This part joins a soft robot hand to the arm's tool flange. It goes on first; the finished hand is then pushed over it. Heights count from the flange face.

- Flange: ISO 9409-1-50-4-M6, with four M6 cap screws at 45° to the hand's fingers, a 31.5 mm centring recess and a 6 mm dowel at 0°.
- The hand's core is 49.94 mm across. Its rear face must rest at 14 mm. It has radial M4 threads at 21 mm height, at 0, 90, 180 and 270°.
- The core has a 5.1 mm hole, 5 mm deep, at radius 13 mm and 45°. The hand must go on one way only.
- The palm's collar starts at 4.4 mm, about 68 mm inside and 72 mm outside. Close it off neatly.
- On the diagonals, a 12 mm wide way must stay free above the screw heads for a connector and light guides.
- Load: 21 N of pull, and 3 N m if a loaded hand is turned level.
- 200 a year.

Most faces are round about one axis, so I turn it from 6061 bar, mill the gaps and anodise it.

A 31.46 mm spigot centres it in the flange. The rim is 75 mm across and 4 mm thick, bevelled to 72 mm to meet the collar, with a 67.6 mm step inside it.

Four lugs rise to 26 mm. Their 50 mm bore guides the core, and a shoulder at 14 mm carries it. Between them run two crossed slots, 22 mm wide, which clear the 10 mm screw heads and the diagonals. Each lug has a 4.5 mm hole and a flat at radius 30 mm, so that the M4 head sits square. Bending of 3 N m across 50 mm is only 60 N a side.

Dowel and key pin are pressed into holes 0.02 mm under size. The key's hole lies over the spigot and is 5.5 mm deep, so it doesn't break through the mounting face.

The part in CadQuery (millimetres):

```python
"""Adapter. Spigot, dowel and four holes mate with an ISO 9409-1-50-4-M6 flange."""

import math
import cadquery as cq

ARMS = (0, 90, 180, 270)
VALLEYS = (45, 135, 225, 315)
CLEAR = {2.5: 2.7, 3: 3.4, 4: 4.5, 6: 6.6}
RIM_D, RIM_T, RIM_BEVEL_D = 75, 4, 72
FLANGE_PCD = 50
SPIGOT_D = 31.5
SPIGOT_L = 3
DOWEL_D = 6
FLOOR_Z, PILOT_D, SPIGOT_PLAY, DOWEL_DEEP, DOWEL_PRESS = 7, 67.6, 0.04, 5, 0.02
LUG_D, LUG_Z, LUG_GAP, LUG_FLAT, SHOULDER_D = 62, 26, 22, 30, 45  # four lugs hold the carrier
LOCK_Z = 21
KEY_AT = VALLEYS[0]
KEY_R = 13
KEY_D = 5
CARRIER_D = 50
CARRIER_Z = 14


def polar(r, angle):
    return r * math.cos(math.radians(angle)), r * math.sin(math.radians(angle))


def adapter_section():
    rim, bore, lug, spigot = RIM_D / 2, CARRIER_D / 2, LUG_D / 2, (SPIGOT_D - SPIGOT_PLAY) / 2
    return [(0, -SPIGOT_L), (spigot - 0.5, -SPIGOT_L), (spigot, 0.5 - SPIGOT_L), (spigot, 0), (rim - 0.3, 0), (rim, 0.3), (rim, 0.8), (RIM_BEVEL_D / 2, RIM_T),
            (PILOT_D / 2, RIM_T), (PILOT_D / 2, FLOOR_Z - 0.8), (PILOT_D / 2 - 0.8, FLOOR_Z), (lug, FLOOR_Z), (lug, LUG_Z - 0.8), (lug - 0.8, LUG_Z),
            (bore + 0.8, LUG_Z), (bore, LUG_Z - 0.8), (bore, CARRIER_Z), (SHOULDER_D / 2, CARRIER_Z), (SHOULDER_D / 2, FLOOR_Z), (0, FLOOR_Z)]


adapter = cq.Workplane("YZ").polyline(adapter_section()).close().revolve(360, (0, 0, 0), (0, 1, 0))

# room for screw heads, connector and light guides
valley = cq.Workplane("XY", origin=(0, 0, FLOOR_Z)).rect(RIM_D, LUG_GAP).extrude(LUG_Z)
for a in VALLEYS[:2]:
    adapter = adapter.cut(valley.rotate((0, 0, 0), (0, 0, 1), a))

lug_face = cq.Workplane("YZ", origin=(LUG_FLAT, 0, LOCK_Z))
flat = lug_face.rect(LUG_GAP, 2 * (LOCK_Z - CARRIER_Z)).extrude(2)
lock_hole = lug_face.circle(CLEAR[4] / 2).extrude(6, both=True)
for a in ARMS:
    adapter = adapter.cut(flat.rotate((0, 0, 0), (0, 0, 1), a))
    adapter = adapter.cut(lock_hole.rotate((0, 0, 0), (0, 0, 1), a))

flange_holes = cq.Workplane("XY").polarArray(FLANGE_PCD / 2, VALLEYS[0], 360, 4).circle(CLEAR[6] / 2).extrude(FLOOR_Z)
dowel_hole = cq.Workplane("XY").center(FLANGE_PCD / 2, 0).circle((DOWEL_D - DOWEL_PRESS) / 2).extrude(DOWEL_DEEP + 0.5)
key_hole = (
    cq.Workplane("XY", origin=(*polar(KEY_R, KEY_AT), FLOOR_Z))
    .circle((KEY_D - DOWEL_PRESS) / 2)
    .extrude(-(DOWEL_DEEP + 0.5))
)
adapter = adapter.cut(flange_holes).cut(dowel_hole).cut(key_hole)

result = adapter
```
